This part joins a curling head to its hot air handle, feeds 130 °C air into a slotted aluminium barrel and carries the clamp's hinge; 100,000 are needed a year. With heights from its lower end, the handle offers a 37 mm outlet, a socket for a 41 mm skirt 15 mm deep and two opposite 4 mm lugs, sprung at 40 N/mm, with a track 3.2 mm high from height 4.8; the barrel, 19 mm across and 0.9 mm thick, starts at 31, is expanded from inside once fitted, so that its foot fills the socket up to 52, and takes a 2.2 mm screw at 40; a lever 17.8 mm wide turns on a 3 mm pin at 47.5, 14.5 mm off the axis, round which sits a spring coil 10.5 mm across and 13 mm long. It must leave 250 mm² open round the barrel, bear 50 N of pull and 30 N sideways at height 172.5, and stop the lever at 20° against a moment of 2,200 N mm.

One moulding in PA6-GF30 can join cup, collar and hinge, and it keeps its shape in 130 °C air, though its ageing there is still to be tested. The core from below and the cavity from above meet at the windows in the cup's top. Where the ears overhang them, slides from both sides take the cavity's place; these also form the lug tracks and the pin's holes, and a third slide forms the screw's hole. Six struts 2.3 mm thick bridge these windows and leave about 320 mm²; a closed 48° sector keeps hot air from rising under the lever.

The barrel's socket is 25.5 mm deep, with 0.6° of draft and 0.08 mm of radial play at the shoulder. The barrel drops in freely, and its expanded foot then takes up this play, which has grown to 0.30 mm at height 52. A wedge on the shoulder sets the barrel's angle, and a bell mouth below leads the air in.

The ears are about 2.9 mm thick, the near one recessed for the pin's head. Between them two ribs cradle the coil, and their ends stop the lever. Each lug track has a 0.3 mm bump, gentle going in and steep coming back, so a lug must rise against 0.3 × 40 = 12 N.

The part in CadQuery (millimetres):

```python
"""Base. Its origin is the middle of the cup's mouth."""

from math import radians, tan
import cadquery as cq

DRAFT, BORE_DRAFT = 1, 0.6
BARREL_R, BARREL_T = 9.5, 0.9
BARREL_BORE = BARREL_R - BARREL_T
BARREL_Z = 31
KEY_W = 3
KEY_TIP = 1.4
KEY_H = 3
SKIRT_R, SKIRT_H, SKIRT_LEAD, NECK_R, NECK_Z, CUP_H = 20.5, 15, 0.4, 18.3, 27.5, 32
MOUTH_R, RIM_R, RIM_EDGE, RIM_FALL = 18.5, 16, 1.1, 0.2
ENTRY_W, BAYONET_L, BAYONET_Z, BAYONET_H, DETENT = 5.2, 10.6, 4.8, 3.2, 0.3
ARROW = [(-6.3, 19.8), (-4, 16.7), (-3.5, 18.5), (-0.3, 18.5), (0.9, 17), (1.7, 17.7), (0.2, 19.7)]  # the way to lock
ARROW_FACE = (20.7, 19.1, 6)  # a cone that stands 0.3 proud of the cup's flank
BAYONET_FLOOR, BACKING_T = 18.2, 1.1  # the wall behind each slot's cross leg
INLET_R, INLET_Z, BELL_R = 10.8, 28, 9.8  # the barrel's socket reaches into the cup and ends in a bell mouth
STRUTS, STRUT_T, STRUT_R, STRUT_FOOT = 6, 2.3, 11.7, 24
SHIELD_ARC, SHIELD_H = 48, 3  # a closed sector that keeps the hot air off the lever
COLLAR_R, COLLAR_Z, COLLAR_TOP, COLLAR_EDGE = 12, 37, 56.5, 0.8
SEAT_PLAY = 0.08
EAR_X, EAR_Z, EAR_CORNER, EAR_Y, EAR_ROOT = -18.5, 42, 2.5, 9, 0.4
NOTCH_X, NOTCH_Z, RING_R = -7, 53.4, 11.95  # room for the lever's front; below it the collar is a closed ring
SCREW_X = -12.1
SCREW_Z = 40
SCREW_HOLE, SPOT_D, SPOT_H = 2.5, 4.6, 0.2
CRADLE_Y, CRADLE_T, CRADLE_TOP = 3.7, 2.1, 45  # two ribs that hold the spring's coil
STOP_X = -22.5
LEG_BOSS_W, LEG_BOSS_H, LEG_HOLE = 4.2, 2.5, 1.8  # takes the spring's short leg
PIN_X, PIN_Z, PIN_D = -14.5, 47.5, 3
HEAD_D = 3.7
HEAD_SEAT = 1
EAR_HOLE = PIN_D + 0.1
EAR_MOUTH = HEAD_D + 0.3
WIRE = 1.5
COIL_R = 4.5
COIL_X, COIL_Y, COIL_Z, COIL_PLAY = -16.45, 5.9, 47.2, 0.1  # at its short leg; the pin passes its bore freely


def slope(angle):
    return tan(radians(angle))


def arc_middle(start, end, tangent):
    """The middle of the arc that leaves its start along the tangent."""
    arc = cq.Edge.makeTangentArc(cq.Vector(*start), cq.Vector(*tangent), cq.Vector(*end))
    return arc.positionAt(0.5).toTuple()[:2]


def both_sides(shape):
    """The shape and its twin, half a turn round the cup."""
    return shape.union(shape.rotate((0, 0, 0), (0, 0, 1), 180))


def cup_outside():
    return (
        cq.Workplane("XZ")
        .polyline([(SKIRT_R, SKIRT_H), (SKIRT_R, 2 * SKIRT_LEAD), (SKIRT_R - SKIRT_LEAD, 0), (0, 0), (0, CUP_H), (RIM_R, CUP_H),
                   (NECK_R, CUP_H - RIM_FALL), (NECK_R, NECK_Z)])
        .tangentArcPoint((SKIRT_R, SKIRT_H), relative=False)
        .close()
        .revolve(360, (0, 0, 0), (0, 1, 0))
        .edges("%CIRCLE").edges(">>Z[-2]").fillet(RIM_EDGE)
    )


def cup_inside():
    """The air's room in the cup, up to the collar."""
    knee = (MOUTH_R - SKIRT_H * slope(BORE_DRAFT), SKIRT_H)
    room = (
        cq.Workplane("XZ")
        .polyline([knee, (MOUTH_R, 0), (0, 0), (0, COLLAR_Z), (STRUT_R, COLLAR_Z), (RIM_R, CUP_H)])
        .threePointArc(arc_middle((RIM_R, CUP_H), knee, (slope(DRAFT), -1)), knee)
        .close()
        .revolve(360, (0, 0, 0), (0, 1, 0))
    )
    backing_y = BAYONET_FLOOR - BACKING_T + SKIRT_R / 2
    backings = (
        cq.Workplane("XY", origin=(0, 0, BAYONET_Z))
        .pushPoints([(0, -backing_y), (0, backing_y)])
        .rect(SKIRT_R, SKIRT_R)
        .extrude(CUP_H - BAYONET_Z, taper=-DRAFT)
    )
    return room.cut(backings)


def socket_r(z):
    """The radius of the collar's bore at a height."""
    return BARREL_R + SEAT_PLAY + (z - BARREL_Z) * slope(BORE_DRAFT)


def barrel_socket():
    """The collar's drafted bore."""
    return cq.Workplane(obj=cq.Solid.makeCone(
        socket_r(BARREL_Z), socket_r(COLLAR_TOP), COLLAR_TOP - BARREL_Z, cq.Vector(0, 0, BARREL_Z)))


def ear_gap():
    """The room between the ears, round and above the collar's closed ring."""
    plan = (
        cq.Sketch()
        .push([(0.75 * STOP_X, 0)])
        .rect(-1.5 * STOP_X, 2 * EAR_Y)
        .reset()
        .circle(RING_R, mode="s")
        .reset()
        .vertices(">X")
        .fillet(EAR_ROOT)
        .reset()
    )
    gap = (
        cq.Workplane("XY", origin=(0, 0, COLLAR_Z))
        .placeSketch(plan)
        .extrude(COLLAR_TOP - COLLAR_Z, taper=-BORE_DRAFT)
    )
    notch = (
        cq.Workplane("XY", origin=(NOTCH_X - COLLAR_R / 2, 0, NOTCH_Z))
        .rect(COLLAR_R, 2 * (EAR_Y + (NOTCH_Z - COLLAR_Z) * slope(BORE_DRAFT)))
        .extrude(COLLAR_TOP - NOTCH_Z, taper=-BORE_DRAFT)
    )
    return gap.union(notch)


def coil_pocket():
    """The spring's room in the cradle, open upward."""
    r, flare = COIL_R + WIRE / 2 + COIL_PLAY, COIL_R * slope(DRAFT)
    return (
        cq.Workplane("XZ", origin=(COIL_X, 0, COIL_Z + COIL_PLAY))
        .moveTo(-r, 0)
        .threePointArc((0, -r), (r, 0))
        .lineTo(r + 2 * flare, 2 * COIL_R)
        .lineTo(-r - 2 * flare, 2 * COIL_R)
        .close()
        .extrude(COIL_Y + WIRE, both=True)
    )


def spring_cradle():
    """Two ribs with the screw's pad between them, and the boss for the spring's short leg."""
    leg = (COIL_X + COIL_R + (WIRE - LEG_HOLE) / 2, COIL_Y)
    return (
        cq.Workplane("XY", origin=(0, 0, COLLAR_Z))
        .pushPoints([(STOP_X, -CRADLE_Y), (STOP_X, CRADLE_Y)])
        .rect(-STOP_X - BARREL_R, CRADLE_T, centered=(False, True))
        .extrude(CRADLE_TOP - COLLAR_Z, taper=BORE_DRAFT)
        .moveTo(SCREW_X - SPOT_H, 0)
        .rect(-SCREW_X - BARREL_R, 2 * CRADLE_Y, centered=(False, True))
        .extrude(CRADLE_TOP - COLLAR_Z, taper=BORE_DRAFT)
        .moveTo(leg[0] - LEG_BOSS_W / 2, leg[1])
        .rect(1.5 * LEG_BOSS_W, LEG_BOSS_W, centered=(False, True))
        .extrude(LEG_BOSS_H, taper=DRAFT)
        .moveTo(*leg)
        .circle(LEG_HOLE / 2)
        .cutBlind(LEG_BOSS_H)
    )


def sloping_struts():
    """The struts, and the shield that closes the windows under the lever."""
    slant = [(RIM_R + 1, CUP_H - 1), (RIM_R, CUP_H), (STRUT_R, COLLAR_Z), (BARREL_R, COLLAR_Z)]
    shield = (
        cq.Workplane("XZ")
        .polyline(slant + [(BARREL_R, COLLAR_Z - 0.5), (RIM_R + 1, CUP_H - 1 - SHIELD_H)])
        .close()
        .revolve(SHIELD_ARC, (0, 0, 0), (0, 1, 0))
        .rotate((0, 0, 0), (0, 0, 1), 180 - SHIELD_ARC / 2)
    )
    struts = (
        cq.Workplane("XZ")
        .polyline(slant + [(BARREL_R, INLET_Z + 1), (RIM_R + 1, STRUT_FOOT)])
        .close()
        .revolve(360, (0, 0, 0), (0, 1, 0))
    )
    bar = (
        cq.Workplane("XY", origin=(0, 0, COLLAR_Z))
        .rect(2 * SKIRT_R, STRUT_T)
        .extrude(STRUT_FOOT - COLLAR_Z - 1, taper=DRAFT)
    )
    star = bar
    for i in range(1, STRUTS // 2):
        star = star.union(bar.rotate((0, 0, 0), (0, 0, 1), i * 360 / STRUTS))
    return struts.intersect(star).union(shield)


def collar_and_ears():
    ears = (
        cq.Workplane("XY", origin=(0, 0, EAR_Z))
        .moveTo(0, -COLLAR_R)
        .threePointArc((COLLAR_R, 0), (0, COLLAR_R))
        .lineTo(EAR_X, COLLAR_R)
        .lineTo(EAR_X, -COLLAR_R)
        .close()
        .extrude(COLLAR_TOP - EAR_Z)
        .edges("|Y").edges("<X").fillet(EAR_CORNER)
        .edges("|X").edges(">Z").fillet(COLLAR_EDGE)
    )
    ring = cq.Workplane("XY", origin=(0, 0, COLLAR_Z)).circle(COLLAR_R).extrude(EAR_Z + COLLAR_EDGE - COLLAR_Z)
    inlet = cq.Workplane("XY", origin=(0, 0, COLLAR_Z)).circle(INLET_R).extrude(INLET_Z - COLLAR_Z, taper=BORE_DRAFT)
    return (
        ears.union(ring)
        .cut(ear_gap())
        .union(spring_cradle())
        .cut(coil_pocket())
        .union(inlet)
        .copyWorkplane(cq.Workplane("ZY", origin=(SCREW_X - SPOT_H, 0, SCREW_Z)))
        .cboreHole(SCREW_HOLE, SPOT_D, SPOT_H, COLLAR_R / 2)
        .copyWorkplane(cq.Workplane("XZ", origin=(PIN_X, -COLLAR_R, PIN_Z)))
        .cboreHole(EAR_HOLE, EAR_MOUTH, HEAD_SEAT)
    )


arrow = (
    cq.Workplane("XZ")
    .workplane(offset=RIM_R)
    .polyline(ARROW)
    .close()
    .extrude(SKIRT_R)
    .intersect(cq.Workplane(obj=cq.Solid.makeCone(*ARROW_FACE, cq.Vector(0, 0, SKIRT_H))))
)

# bayonet slots: the entry goes through the wall; the handle's lug rides up a gentle ramp and rests behind a steep one
x0, x1, top = -BAYONET_L / 2, ENTRY_W - BAYONET_L / 2, BAYONET_Z + BAYONET_H
slot = (
    cq.Workplane("XZ")
    .workplane(offset=BAYONET_FLOOR)
    .polyline([(x0, 0), (x1, 0), (x1, BAYONET_Z), (x1 + 2 * DETENT, BAYONET_Z + DETENT), (x1 + 3 * DETENT, BAYONET_Z),
               (-x0, BAYONET_Z), (-x0, top), (x0, top)])
    .close()
    .extrude(SKIRT_R)
)
entry = (
    cq.Workplane("XZ")
    .polyline([(x0, 0), (x1, 0), (x1, BAYONET_Z), (x0, BAYONET_Z)])
    .close()
    .extrude(SKIRT_R)
)

# the barrel's socket, its shoulder and key, and the bell mouth under it
key = (
    cq.Workplane("YZ", origin=(BARREL_BORE, 0, BARREL_Z))
    .polyline([(-KEY_W / 2, 0), (-KEY_TIP / 2, KEY_H), (KEY_TIP / 2, KEY_H), (KEY_W / 2, 0)])
    .close()
    .extrude(1.5 * BARREL_T)
)
bell_mouth = (
    cq.Workplane("XZ")
    .polyline([(BELL_R, INLET_Z), (0, INLET_Z), (0, BARREL_Z), (BARREL_BORE, BARREL_Z)])
    .threePointArc(arc_middle((BARREL_BORE, BARREL_Z), (BELL_R, INLET_Z), (slope(DRAFT), -1)), (BELL_R, INLET_Z))
    .close()
    .revolve(360, (0, 0, 0), (0, 1, 0))
)

result = (
    cup_outside()
    .union(both_sides(arrow))
    .cut(both_sides(slot))
    .cut(both_sides(entry))
    .cut(cup_inside())
    .union(sloping_struts())
    .union(collar_and_ears())
    .cut(barrel_socket())
    .union(key)
    .cut(bell_mouth)
)
```
